A toy drone of 147 g stands on two of these, one at each side and both the same; that makes 120,000 a year.

Each fixes to two flat posts under the body, 14.2 x 5.4 mm, long side across the craft. Take the craft's middle as zero, and heights from the posts' faces. The posts are centred 30 mm to the side, 35 mm ahead of and behind the middle. Each has a hole for a 1.4 x 5 mm thread-forming screw at 25.6 mm to the side, and a 2.2 mm locating hole, 3 mm deep, at 34.4 mm.

The ground should be about 37 mm below the posts. A camera hangs between the two sides, down to 18.7 mm below the posts and 13.4 mm out from the middle. Contact points should lie at least 90 mm apart across the craft and 60 mm along it. The worst landing puts 15 N on one foot. Floors are hard indoors and uneven outside.

Fifteen newtons on one foot is a shock, so I want a leg that gives. Polypropylene does, and moulding makes legs, runner and pads one piece.

The skid is a loop: two legs that splay outward to feet about 52 mm from the middle, joined by a runner. The runner rises about 2.8 mm in its centre, so the craft stands on four spots and does not rock on a bump.

The band is oval, about 9 x 4 mm at the top and 7 x 4 mm lower down. Its worst section lies some 12 mm inboard of the foot: 15 x 12 = 180 N mm, or about 11 MPa, where polypropylene yields near 30.

Each leg ends in a 13.6 x 4.6 mm pad that fits inside the post's face. A 2 mm peg, 2.5 mm tall, enters the locating hole and stops the pad from turning, so one screw is enough. The screw's head sits in a recess with 1.5 mm of material above it, which leaves 3.5 mm of thread in the post.

The part in CadQuery (millimetres):

```python
"""Skid. x runs across the craft and y along it, from its middle; z is the height above the floor, with the posts' faces at 37.5."""

import math
import cadquery as cq

DRAFT = 1
CLEAR_D = 1.7
RECESS_D = 3.1
SKID = [(35, 35, 5.2, 1.9), (37.6, 27, 4.5, 2), (41.8, 14, 3.7, 2.1), (45.2, 6.2, 3.6, 2.1), (42.2, 3, 3.5, 2), (32.6, 2.5, 3.4, 1.9), (16, 3.6, 3.5, 1.7), (0, 4.4, 3.6, 1.6)]
SKID_SPLAY = [(-20, 78), (2, 51), (14, 40.4), (27, 34.4), (35, 31), (50, 27)]  # z, x of its middle
SKID_Y, SKID_TOP, SKID_PAD, SKID_SCREW_X, SKID_PEG_X, SKID_PEG_D = 35, 37.5, (13.6, 4.6, 3.9), 25.6, 34.4, 2
SKID_SCREW_Z = 36


def tan(degrees):
    return math.tan(math.radians(degrees))


def polar(r, degrees):
    return r * math.cos(math.radians(degrees)), r * math.sin(math.radians(degrees))


def both_sides(spot):
    return [(spot[0], spot[1]), (spot[0], -spot[1])]


def pin(d, tip, root, draft=DRAFT):
    """A round boss or core pin on the z axis: d across at its tip, growing by the draft toward its root."""
    length = abs(root - tip)
    return cq.Workplane("XY", origin=(0, 0, root)).circle(d / 2 + length * tan(draft)).extrude(tip - root, taper=draft)


def oblong(length, width, tip, root, draft=DRAFT):
    """A block with round ends on the z axis: length x width at its tip, growing by the draft toward its root."""
    grow = 2 * abs(root - tip) * tan(draft)
    return cq.Workplane("XY", origin=(0, 0, root)).slot2D(length + grow, width + grow).extrude(tip - root, taper=draft)


def blend(rows, x):
    """The value at x of a smooth curve through rows of (x, value), level at both ends."""
    x = min(max(x, rows[0][0]), rows[-1][0] - 1e-9)
    rates = [(b[1] - a[1]) / (b[0] - a[0]) for a, b in zip(rows, rows[1:])]
    slopes = [0, *(2 * p * q / (p + q) if p * q > 0 else 0 for p, q in zip(rates, rates[1:])), 0]
    k = sum(row[0] <= x for row in rows) - 1
    step = rows[k + 1][0] - rows[k][0]
    t = (x - rows[k][0]) / step
    return (1 - t) ** 2 * ((1 + 2 * t) * rows[k][1] + t * step * slopes[k]) + t * t * ((3 - 2 * t) * rows[k + 1][1] + (t - 1) * step * slopes[k + 1])


rows = SKID + [(-y, *rest) for y, *rest in SKID[-2::-1]]
runs = [0.0]
for a, b in zip(rows, rows[1:]):
    runs.append(runs[-1] + math.dist(a[:2], b[:2]))
path = cq.Edge.makeSpline([cq.Vector(0, y, z) for y, z, _, _ in rows], parameters=runs)
sections = []
for k in range(41):
    middle = path.positionAt(k / 40)
    way = path.tangentAt(k / 40) if 0 < k < 40 else cq.Vector(0, 0, k / 20 - 1)
    wide, thick = (blend([(run, row[i]) for run, row in zip(runs, rows)], runs[-1] * k / 40) for i in (2, 3))
    across = cq.Vector(0, -way.z, way.y) * thick
    across += cq.Vector((blend(SKID_SPLAY, middle.z + across.z) - blend(SKID_SPLAY, middle.z - across.z)) / 2, 0, 0)
    middle += cq.Vector(blend(SKID_SPLAY, middle.z), 0, 0)
    ring = [middle + cq.Vector(c, 0, 0) * wide + across * s for c, s in (polar(1, 30 * j) for j in range(12))]
    sections.append(cq.Wire.assembleEdges([cq.Edge.makeSpline(ring, periodic=True, parameters=range(13))]))

length, width, thick = SKID_PAD
pads = cq.Workplane("XY").pushPoints(both_sides(((SKID_SCREW_X + SKID_PEG_X) / 2, SKID_Y)))
pegs = cq.Workplane("XY").pushPoints(both_sides((SKID_PEG_X, SKID_Y)))
screws = cq.Workplane("XY").pushPoints(both_sides((SKID_SCREW_X, SKID_Y)))
skid = (
    cq.Workplane(obj=cq.Solid.makeLoft(sections))
    .union(pads.eachpoint(oblong(length, width, SKID_TOP, SKID_TOP - thick)))
    .union(pegs.eachpoint(pin(SKID_PEG_D, SKID_TOP + 2.5, SKID_TOP - 1)))
    .cut(screws.eachpoint(pin(RECESS_D - 0.2, SKID_SCREW_Z, SKID_TOP - 10)))
    .cut(screws.eachpoint(pin(CLEAR_D, SKID_SCREW_Z - 1, SKID_TOP + 1, 0)))
)

result = skid
```
